- A toy robot's right shin closes with this half, on the side toward the other leg. It clamps the gearbox and holds the inner ends of the leg's two pins.
- Depths are measured from the seam toward the other leg; places are (y, z), backward from the leg's middle and up from the floor.
- At the seam, the outer half's front and back lie at y −25.4 and 24.6 at z 40, −19.3 and 20.8 at z 50, and −17.3 and 15.5 at z 74.
- Its 4.4 posts take 2.2 × 8 tapping screws. Two, at (±16.4, 41), end flush with the seam, as do the 7.4 gearbox ears round them. One, at (−9.4, 67.4), stands 0.8 past it.
- Knee pin, 3 mm steel, at (−4, 75), ends at depth 11.5; the thigh's tongue reaches depth 8. The thigh's lower edge, at z 81.2, swings 15° each way about this pin.
- Link pin, 3 mm, at (10, 72), ends at depth 9.6; the link fills depths 2 to 5.4.
- The foot reaches depth 20 at its sole and 19 at z 12, and rounds over to its top at z 35. The robot's middle plane is at depth 32, and the other leg passes beyond it.
- Up to 50 N on the knee. 100,000 a year.

The leg is assembled lying down, and this half closes the shin, over pins that already stand up. So it has holes and screw wells, no posts. ABS, moulded, 1.2 mm walls.

At the gearbox, two flat bosses 7.4 across end at the seam and press on the ears. At the top screw the boss has a socket 0.8 deep for the post, which lines up the halves. The heads bear 2.6 mm from the seam in 4.8 wells, out of sight between the legs. That leaves 5.4 mm of screw past the seam.

Both pin holes are 3.05, an easy fit to close over, and run 0.2 deeper than the pins, so the seam shuts before a pin bottoms. The knee's boss starts at depth 8.15 and the link's at 5.6, which leaves 0.15 and 0.2 beside the moving pieces.

The skirt is about 22 deep, just enough to pass the foot, and stays well short of the middle plane. The knee disc is cored from inside against sink marks, but only behind the knee pin's boss. In front, over the pin, it is solid from depth 11.7 to its face. A face at 17.2 would make that 5.5 mm, which sinks beside 1.2 mm walls. So the face lies at 14.3, about 1 mm proud of the shin, which leaves 2.6 there. That is still twice the wall, and a faint sink may show, between the legs.

The part in build123d (millimetres):

```python
"""Right shin inner, lying on its seam: x (u) is the brief's y, y (v) is its z, and z (w) is the depth."""

import math
from bisect import bisect
from functools import cache
from itertools import accumulate
from build123d import *

FOOT_X, SHIN_X, THIGH_X = 35, 32, 31  # middle of a foot; seams of shin and thigh
KNEE_Z = 75
HIP_Z = 101
HIP_Y, LINK_BACK, LINK_DOWN = -4, 14, 3  # hip and knee lie ahead of the leg's middle, the parallel link's pins behind and below them
WALL = 1.2
GROOVE_DEEP = 0.25
GROOVE_WIDE = 0.7
DRAFT, RIB_DRAFT, SEAM_DRAFT = 1.2, 0.6, 2
PLAY, SLIP, FINE = 0.3, 0.2, 0.1  # on the diameter: moulded running in moulded; spigots; steel in the legs' greased pivots
LEAD = 0.4  # lead-in chamfers
LAND = 3
TOP = 40  # above every shell
PILOT_D, PILOT_DEEP, CLEAR_D = 1.75, 8.5, 2.5
POST_D, WELL_D, BOSS_D = 4.4, 4.8, 7.4
SPIGOT, SEAT = 0.8, 2.6  # a post enters the boss opposite by SPIGOT; the head bears SEAT from the seam
PIN_D = 3
PIN_GRIP = 0.04
S = "smooth"  # marks a point of an outline that a curve runs through; the others are corners
HIP, KNEE = (HIP_Y, HIP_Z), (HIP_Y, KNEE_Z)
UPPER_PIN, LOWER_PIN = ((u + LINK_BACK, v - LINK_DOWN) for u, v in (HIP, KNEE))
TONGUE_DEEP = 7
LINK_X = 26.6
LINK_T = 3.4
SHIN = ((8, -29, 30, (28.3, 21.6), (2.6, 3)), (20, -28.5, 29.3, (28.2, 21.3), (2.6, 3)), (32, -26.5, 27.3, (27.4, 20.7), (2.4, 2.9)), (40, -23.8, 24.6, (25.4, 20.2), (2.3, 2.8)),
        (50, -19.3, 20.8, (20.6, 19.3), (2.3, 2.7)), (60, -16.4, 17.5, (15.3, 17.5), (2.5, 2.7)), (68, -15.2, 15.8, (11, 14.3), (2.9, 2.9)), (74, -15, 15.5, (10.2, 13.3), (3, 3)), (85, -15, 15.3, (10, 13), (3, 3)))
SKIRT = ((-33, 37.5), (-24.5, 34.4), (-20.5, 29, S), (-14.5, 19, S), (-9, 12), (8, 12), (15, 19, S), (21, 28, S), (25, 32), (34, 34))
SHIN_TOP = ((34, 75.6), (15, 75.6), (1, 80.3), (-5.5, 80.5), (-13, 78.3), (-15.4, 81.3), (-33, 81.3))
SKIRT_BAND = ((-33, 43), (-23, 41), (-17, 32, S), (-9.5, 22), (8.5, 22), (17, 31, S), (23, 38), (34, 40), (34, 5), (-33, 5))
SHIN_LINE = ((-22, 58), (-13, 48.5, S), (0, 42, S), (12, 45.5, S), (24, 52))
ANKLE_PLATE = ((-7.5, 14), (-9, 31), (-5.5, 37.5), (5.5, 37.5), (9, 31), (6.5, 14))
SHIN_STUDS = ((63.5, 4.6), (55.5, 5.4), (47, 6.2))
KNEE_DISC_D, KNEE_DISC_W = 11, (11.2, 14.3)  # faces low enough not to leave a thick lump over the knee pin
KNEE_GUARD = ((57, -17.6, 3.5), (64, -17.2, 9), (78, -17.4, 7.6), (83, -17.9, 6.8))  # v, front, half width
KNEE_GEM = ((53, -20.6, 2.2), (55, -20.6, 3.9), (62, -20, 4.4), (68, -18.9, 2.3))
SHIN_PLATE = ((32, -28.4, 9.8), (45, -23.6, 8.4), (46.4, -22.4, 7.4))
GUARD_INSIDE, PLATE_INSIDE = ((65, -15.6, 7.1), (79.6, -15.9, 5.7)), ((30, -27.4, 8.3), (44.6, -22.1, 6.8))
GEM_INSIDE = ((55, -19.2, 2.3), (62, -18.6, 2.9), (66, -17.8, 1.8))
SHIN_SCREWS = ((-16.4, 41), (16.4, 41))
SHIN_TOP_SCREW = (-9.4, 67.4)
KNEE_PIN_X, LINK_PIN_X = (20.5, 40.5), (22.4, 38.4)  # the pins' ends


def sideways(rows, side=0):
    """Rungs from rows (v, u0, u1, (depth of each half), (fullness of each half))."""
    return tuple((u0, v, u1, v, depth[side], full[side]) for v, u0, u1, depth, full in rows)


def even(rungs, count):
    """Rungs at even steps, on curves that pass through the given ones and never overshoot them."""
    steps = [math.dist(a[:5], b[:5]) for a, b in zip(rungs, rungs[1:])]
    rates = [[(q - p) / h for p, q in zip(a, b)] for a, b, h in zip(rungs, rungs[1:], steps)]
    slopes = [rates[0], *([2 * p * q / (p + q) if p * q > 0 else 0 for p, q in zip(a, b)] for a, b in zip(rates, rates[1:])), rates[-1]]
    marks, out = [0, *accumulate(steps)], []
    for i in range(count):
        s = i * marks[-1] / (count - 1)
        k = min(bisect(marks, s), len(steps)) - 1
        t, h = (s - marks[k]) / steps[k], steps[k]
        out.append([(1 + 2 * t) * (1 - t) ** 2 * a + t * (1 - t) ** 2 * h * p + t * t * (3 - 2 * t) * b + t * t * (t - 1) * h * q
                    for a, b, p, q in zip(rungs[k], rungs[k + 1], slopes[k], slopes[k + 1])])
    return out


def arch(rung, slope, count=16):
    """Even points on the arch over a rung, and its two end directions. Its sides lean in by slope."""
    u0, v0, u1, v1, high, full = rung
    half = math.hypot(u1 - u0, v1 - v0) / 2
    lean = min(slope * high, 0.5 * half)
    turns = [k * math.pi / 200 for k in range(201)]
    rise = [math.sin(t) ** (2 / full) if 0 < k < 200 else 0 for k, t in enumerate(turns)]
    fine = [(-(half - lean * r) * math.copysign(abs(math.cos(t)) ** (2 / full), math.cos(t)), high * r) for t, r in zip(turns, rise)]
    run = [0, *accumulate(map(math.dist, fine, fine[1:]))]
    middle, along, points = Vector(u0 + u1, v0 + v1) / 2, Vector(u1 - u0, v1 - v0).normalized(), []
    for k in range(count + 1):
        i = min(bisect(run, s := run[-1] * k / count), 200) - 1
        a, w = (p + (q - p) * (s - run[i]) / (run[i + 1] - run[i]) for p, q in zip(fine[i], fine[i + 1]))
        points.append(middle + along * a + Vector(0, 0, w))
    tilt = max(lean / high, 0.8 * (points[1] - points[0]).dot(along) / points[1].Z * (full < 1.9))
    return points, [Vector(along.X * tilt, along.Y * tilt, way).normalized() for way in (1, -1)]


@cache
def hump(rungs, grow=0.0, count=22):
    """A smooth solid on the parting plane, lofted through arches over rungs (u0, v0, u1, v1, height, fullness).
    Fullness 2 is an ellipse, 1.5 pointed, 4 nearly square. grow moves its surface outward."""
    rungs = even(rungs, count)
    near = [(max(i - 1, 0), min(i + 1, count - 1)) for i in range(count)]
    arches = []
    for rung, (i, k) in zip(rungs, near):
        along = Vector(rung[2] - rung[0], rung[3] - rung[1]).normalized()
        rims = [Vector(rungs[k][e] - rungs[i][e], rungs[k][e + 1] - rungs[i][e + 1]).normalized() for e in (0, 2)]
        arches.append(arch(rung, math.tan(math.radians(SEAM_DRAFT)) / max(min(abs(along.cross(r).Z) for r in rims), 0.25)))
    edges, last = [], len(arches[0][0]) - 1
    for n, ((points, ways), (i, k)) in enumerate(zip(arches, near)):
        rounds = [ways[0], *(b - a for a, b in zip(points, points[2:])), ways[1]]
        normals = [r.cross(b - a).normalized() for r, a, b in zip(rounds, arches[i][0], arches[k][0])]
        moved = [p + d * math.copysign(1, normals[last // 2].Z) * grow for p, d in zip(points, normals)]
        moved[0], moved[-1] = (Vector(p.X, p.Y) for p in (moved[0], moved[-1]))
        if n in (0, count - 1):  # the two ends stay flat
            square = (points[-1] - points[0]).cross(Vector(0, 0, 1)).normalized()
            level = sum(p.dot(square) for p in moved) / len(moved)
            moved = [p + square * (level - p.dot(square)) for p in moved]
        ends = ways[0] * (moved[1] - moved[0]).length, ways[1] * (moved[-1] - moved[-2]).length
        edges.append(Edge.make_spline(moved, ends, parameters=list(range(last + 1)), scale=False))
    top = Shell.make_loft([Wire([e]) for e in edges]).faces()[0]
    borders = top.edges().sort_by(lambda e: (e @ 0.5).Z)
    chords = [Edge.make_line(e @ 0, e @ 1) for e in borders[2:]]
    caps = [Face(Wire([e, chord])) for e, chord in zip(borders[2:], chords)]
    return Solid(Shell([top, *caps, Face(Wire([*borders[:2], *chords]))])).fix()


def loop(outline, w, grow=0.0):
    """The closed wire of an outline at height w, moved outward by grow."""
    flat = [Vector(p[0], p[1], w) for p in outline]
    turn = math.copysign(1, sum(a.cross(b).Z for a, b in zip(flat, flat[1:] + flat[:1])))
    out = [(b - a).normalized().cross(Vector(0, 0, turn)) for a, b in zip(flat, flat[1:] + flat[:1])]
    points = [p + (out[k - 1] + out[k]) * (grow / (1 + out[k - 1].dot(out[k]))) for k, p in enumerate(flat)]
    corners, edges = [k for k, p in enumerate(outline) if len(p) == 2], []
    for a, b in zip(corners, corners[1:] + [corners[0] + len(flat)]):
        run = [k % len(flat) for k in range(a, b + 1)]
        marks = [0, *accumulate((flat[j] - flat[i]).length for i, j in zip(run, run[1:]))]
        edges.append(Edge.make_spline([points[k] for k in run], parameters=marks) if b - a > 1 else Edge.make_line(points[run[0]], points[run[1]]))
    return Wire(edges)


def prism(outline, w0=-1.0, w1=TOP, draft=DRAFT, grow=0.0, true=None):
    """An outline drawn out from w0 to w1. It narrows upward by draft, and has its true size at w0 or at true."""
    slope, true = math.tan(math.radians(draft)), max(w0, 0) if true is None else true
    return Solid.make_loft([loop(outline, w, grow - slope * (w - true)) for w in (w0, w1)], ruled=True)


def cone(at, d, w0, w1=TOP, draft=RIB_DRAFT):
    """A round boss or hole, d across at w0, that widens upward by draft."""
    base, top = Plane.XY.offset(w0).shift_origin((*at, w0)), d / 2 + (w1 - w0) * math.tan(math.radians(draft))
    return Solid.make_cone(d / 2, top, w1 - w0, base) if draft else Solid.make_cylinder(d / 2, w1 - w0, base)


def bore(at, d, mouth, floor, tight=False):
    """A blind hole that narrows toward its floor. It is d across at its mouth, or at its floor if tight."""
    deep = abs(floor - mouth)
    taper = deep * math.tan(math.radians(RIB_DRAFT))
    wide = d / 2 + (taper if tight else 0)
    return Solid.make_cone(wide, wide - taper, deep, Plane((*at, mouth), x_dir=(1, 0, 0), z_dir=(0, 0, floor - mouth)))


def lead_in(at, d, mouth, way, size=LEAD):
    """The chamfer at the mouth of a hole that runs from there along way * w."""
    return Solid.make_cone(d / 2 + size, d / 2 - 0.1, size + 0.1, Plane((*at, mouth), x_dir=(1, 0, 0), z_dir=(0, 0, way)))


def bearing(at, d, w0, w1, land=LAND, lead=LEAD):
    """A hole that is parallel for a land from w0, and opens from there to its chamfered mouth at w1."""
    way, rest = math.copysign(1, w1 - w0), abs(w1 - w0) - land
    wide = d + 2 * max(rest, 0) * math.tan(math.radians(RIB_DRAFT))
    opening = [bore(at, d, w1, w0 + way * land, tight=True)] if rest > 0 else []
    return cone(at, d, *sorted((w0, w0 + way * land)), 0), *opening, lead_in(at, wide, w1, -way, lead)


def facets(sections):
    """A faceted solid through sections (v, ((u, w), ...)); its two ends lean in."""
    leans = [way * math.tan(math.radians(DRAFT)) for way in (1, *[0] * (len(sections) - 2), -1)]
    return Solid.make_loft([Wire.make_polygon([(u, v + lean * w, w) for u, w in points]) for (v, points), lean in zip(sections, leans)], ruled=True)


def panel(rungs, outline, high):
    """A raised panel on a hump."""
    return hump(rungs, high) & prism(outline)


def groove(rungs, line, lies=0.0, count=22):
    """What a panel line takes out of a hump, or out of a panel that stands on it by lies."""
    flat = [Vector(*p[:2]) for p in line]
    side = [(flat[min(k + 1, len(flat) - 1)] - flat[max(k - 1, 0)]).normalized().cross(Vector(0, 0, GROOVE_WIDE / 2)) for k in range(len(flat))]
    banks = [[((p + s * way).X, (p + s * way).Y, *given[2:]) for p, s, given in zip(flat, side, line)] for way in (1, -1)]
    return prism((*banks[0], *banks[1][::-1]), draft=-RIB_DRAFT, true=10) - hump(rungs, lies - GROOVE_DEEP, count)


def join(*solids):
    add(list(solids), clean=False)


def cut(*solids):
    add(list(solids), clean=False, mode=Mode.SUBTRACT)


def keep(solid):
    add(solid, clean=False, mode=Mode.INTERSECT)


def screw_wells(places, seat=SEAT, draft=0.0):
    """In the skin of the half that the screws enter: wells for their heads, and clearance holes."""
    cut(*(cone(at, WELL_D, seat) for at in places))
    cut(*(cone(at, CLEAR_D, -1, seat + 1, draft) for at in places))


def screw_bosses(places, socket=SPIGOT):
    """In that half's room: bosses round the wells, with sockets for the posts."""
    cut(*(cone(at, BOSS_D, -1) - cone(at, POST_D + SLIP, -2, socket, 0) if socket else cone(at, BOSS_D, -1) for at in places))


def screw_spigots(places):
    """In the skin of the half that the screws bite in: the posts' tips, which locate the halves."""
    join(*(cone(at, POST_D, -SPIGOT, 0, 0) for at in places))


def screw_posts(places, tip=-SPIGOT, deep=PILOT_DEEP):
    """In a room: posts with pilot holes."""
    cut(*(cone(at, POST_D, tip if tip > 0 else 0) for at in places))
    join(*(bore(at, PILOT_D, tip - 0.5, tip + deep) for at in places))


OUTER, INNER = 0, 1


def prow(rows, bevel, back):
    """A faceted plate on the shin's front seam, from rows (v, front, half width)."""
    return facets([(v, ((front, 0), (front + bevel, half), (front + back, half + 0.3), (front + back + 0.4, 0))) for v, front, half in rows])


@cache
def shin_skin(side):
    rungs, middle, disc = sideways(SHIN, side), (0, KNEE_Z), KNEE_DISC_W[side]
    with BuildPart() as skin:
        join(hump(rungs) - groove(rungs, SHIN_LINE))
        join(panel(rungs, SKIRT_BAND, 0.6))
        join(panel(rungs, ANKLE_PLATE, 1.3) - (prism(ANKLE_PLATE, draft=-DRAFT, grow=-2.6) - hump(rungs, 0.9)))
        if side == OUTER:
            join(*(hump(rungs, 0.7) & cone((0, v), d + 0.8, -1, draft=-DRAFT) for v, d in SHIN_STUDS))
        join(cone(middle, KNEE_DISC_D - 0.2, 5, disc, -3))
        cut(cone(middle, 7.6, disc - 0.5, disc + 1, 0) - cone(middle, 5, 0, draft=0), cone(middle, 2.4, disc - 0.5, disc + 1, 0))
        join(prow(KNEE_GUARD, 1.6, 8))
        join(prow(KNEE_GEM, 1, 4.5), prow(SHIN_PLATE, 1.7, 6))
        keep(prism((*SKIRT, *SHIN_TOP)))
        if side == OUTER:
            screw_spigots([SHIN_TOP_SCREW])
            join(cone(LOWER_PIN, POST_D + 1.1, LINK_X + LINK_T + 0.2 - SHIN_X, 0, DRAFT))
        else:
            screw_wells([*SHIN_SCREWS, SHIN_TOP_SCREW], draft=DRAFT)
    return skin.part


@cache
def shin_room(side):
    way = 1 if side == OUTER else -1
    with BuildPart() as room:
        join(hump(sideways(SHIN, side), -WALL))
        join(hump(sideways(SHIN, side), 0.6 - WALL) & prism(SKIRT_BAND, grow=-WALL - 0.5))
        join(hump(sideways(SHIN, side), 0.9 - WALL) & prism(ANKLE_PLATE, grow=-WALL - 0.8))
        join(prow(GUARD_INSIDE, 1.3, 6), prow(PLATE_INSIDE, 1.4, 6))
        join(prow(GEM_INSIDE, 0.6, 5))
        cheek = way * (THIGH_X - SHIN_X) + TONGUE_DEEP + PLAY / 2
        eye = LINK_X + LINK_T + 0.2 - SHIN_X if side == OUTER else SHIN_X - LINK_X + 0.2
        snug, grip = PIN_D + FINE / 2, PIN_D - PIN_GRIP  # the halves trap both pins; the link's is pressed to the floor of the outer hole
        cut(cone(KNEE, POST_D + 1.6, cheek), cone(LOWER_PIN, POST_D + 1.2, max(eye, 0), draft=DRAFT))
        for at, ends, mouth, hole in ((KNEE, KNEE_PIN_X, cheek, snug), (LOWER_PIN, LINK_PIN_X, eye, (grip, snug)[side])):
            join(*bearing(at, hole, way * (ends[1 - side] - SHIN_X) + (0, 0.2)[side], mouth, lead=0.3))
        if side == INNER:
            join(cone((0.6, KNEE_Z), KNEE_DISC_D - 2 * WALL - 1.6, 0, KNEE_DISC_W[INNER] - 0.5 - WALL, -DRAFT) - cone(KNEE, POST_D + 1.6, -1))  # cores the knee's disc
        if side == OUTER:
            screw_posts([SHIN_TOP_SCREW], deep=7.4)
            cut(*(cone(at, POST_D + 1.2, 2 * (FOOT_X - SHIN_X)) for at in SHIN_SCREWS))
            screw_posts(SHIN_SCREWS, 0, 17)
        else:
            screw_bosses([SHIN_TOP_SCREW])
            screw_bosses(SHIN_SCREWS, 0)
    return room.part


skin = shin_skin(INNER)
room = shin_room(INNER)
mirrored = False

with BuildPart() as shell:
    join(skin)
    cut(room)
    if mirrored:
        mirror(about=Plane.YZ, mode=Mode.REPLACE)

result = shell.part
```
